The electronics at each end of an outdoor cart need a removable housing; 24 a year, with tooling under €5,000. x runs outward from the wall, z up from the ground.

- Top: it tucks behind a rim whose inner face is at y ±537 and x 457, corner radius 192, z 752 to 790.
- Floor plate: x 4 to 442, y ±522, z 380 to 384. Its edge seal wants a gap of about 5.
- Upright edges press on seals at x 1.
- Fixing: M5 threads facing down at z 326, at (398, ±375) and (36, ±390).
- Frame parts pass down through its underside as far as x 352, within y ±310. Tyres, y 427 to 523 and 300 in diameter, can rise to z 325; their axles are at x 158 at the rear end and x 241 at the front end, where they also steer by up to 35°.
- The bumper lies within y ±353. Its top is at z 309 in front and rises inward by 1°, to 311.4 at x 380.

It must drop 11 mm and pull straight out. Rain and spray; no load but knocks.

A deep, smooth tub at 24 a year with €5,000 for tooling means vacuum forming. I use ABS with a 3 mm wall, formed as a pair in a hollow tool, so that the visible outer face takes the tool's size. The tub has about 2.6 times the area of its mouth, so the sheet must be 8 mm thick to leave 3 on average; a 3 mm sheet would thin to about 1.2. The foot thins most, so a plug must push the sheet down first.

The walls draft 1° over 439 mm, which makes the foot 7.7 mm smaller on each side than the top. The gap at the floor's edge is still about 5 where the wall is 3; a thinner wall widens it by as much, so the wall must be measured there on the first pair. The lower edge has a 39 mm radius, which the sheet can follow. The top reaches z 762, 10 behind the rim, so rain runs over the joint.

The underside is routed open to x 380 and y ±518, clear of frame and tyres. A lip at the front and an ear at each rear corner remain for the four screws. Their holes are 7 for M5, because ABS grows about 0.9 mm from the middle to each screw over 30 °C. Two round bosses in the lip carry drain holes.

The part in CadQuery (millimetres):

```python
"""Pod cover. Its underside lies on z = 0, which is 323 above the ground."""

import math
import cadquery as cq

WIDTH = 1080
RIBBON = 38
POD_L = 460
PLAN_R = 195
BAND = 3
HALF = WIDTH / 2
SHELF_RAIL_TOP = 787
RIM_Z = SHELF_RAIL_TOP + BAND
COVER = 3
COVER_Z = 323
COVER_LAP = 10                 # behind the rim band
COVER_H = RIM_Z - RIBBON + COVER_LAP - COVER_Z
COVER_R = 39
COVER_INSET = BAND + 0.5
COVER_START = 1
DRAFT = 1                      # degrees, so that the cover leaves its hollow tool
BOSS_D = 37
BOSS_EDGE_R = 8
BOSSES = [(428, -210), (428, 210)]  # each has a drain hole
COVER_SCREWS = [(398, -375), (398, 375), (36, -390), (36, 390)]  # free from below, between bumper and tyres
COVER_HOLE = 7
COVER_OPENING = (380, 518, 140)  # its underside is open to this x and y; corner radius
COVER_EAR = (60, 370)


def pod_plan(start, inset, z=0):
    """A plan with two round corners at its outer end."""
    end, half, radius = POD_L - inset, HALF - inset, PLAN_R - inset
    return (
        cq.Workplane("XY", origin=(0, 0, z))
        .moveTo(start, -half)
        .lineTo(end - radius, -half)
        .tangentArcPoint((end, radius - half), relative=False)
        .lineTo(end, half - radius)
        .tangentArcPoint((end - radius, half), relative=False)
        .lineTo(start, half)
        .close()
        .val()
    )


def cover_inset(z):
    return COVER_INSET + (COVER_H - z) * math.tan(math.radians(DRAFT))


def cover_body(wall, start, top):
    """The pod's shape, less a wall; whole, it is the hollow of the forming tool."""
    plans = [pod_plan(start, cover_inset(z) + wall, z) for z in (wall, top)]
    body = (
        cq.Workplane(obj=cq.Solid.makeLoft(plans, True))
        .faces("<Z").edges("not <X").fillet(COVER_R - wall)
    )
    boss = (
        cq.Workplane(obj=cq.Solid.makeCone(BOSS_D / 2 - wall, BOSS_D / 2 - wall + 1.5, COVER_R))
        .rotate((0, 0, 0), (0, 0, 1), 180)
        .faces("<Z").edges().fillet(BOSS_EDGE_R - wall)
    )
    for x, y in BOSSES:
        body = body.union(boss.translate((x, y, wall)))
    if wall:  # the sheet rounds off over the rim of a boss's hollow
        body = body.edges().filter(
            lambda e: e.geomType() == "BSPLINE"
            and any(math.dist(e.Center().toTuple()[:2], p) < BOSS_D for p in BOSSES)
        ).fillet(2 * wall)
    return body


def cover_opening():
    (x, y, radius), (ear_x, ear_y) = COVER_OPENING, COVER_EAR
    return (
        cq.Workplane("XY")
        .polyline([
            (-30, -ear_y), (ear_x, -ear_y), (ear_x, -y), (x, -y),
            (x, y), (ear_x, y), (ear_x, ear_y), (-30, ear_y),
        ])
        .close()
        .extrude(COVER_R)
        .edges("|Z").edges(">X").fillet(radius)
        .edges("|Z")
        .edges(cq.selectors.BoxSelector((ear_x - 1, -y - 1, -1), (ear_x + 1, y + 1, COVER_R + 1)))
        .fillet(12)
    )


holes = (
    cq.Workplane("XY")
    .pushPoints(COVER_SCREWS + BOSSES)
    .circle(COVER_HOLE / 2)
    .extrude(COVER)
)

result = (
    cover_body(0, COVER_START, COVER_H)
    .cut(cover_body(COVER, -10, COVER_H + 10))
    .cut(cover_opening())
    .cut(holes)
)
```
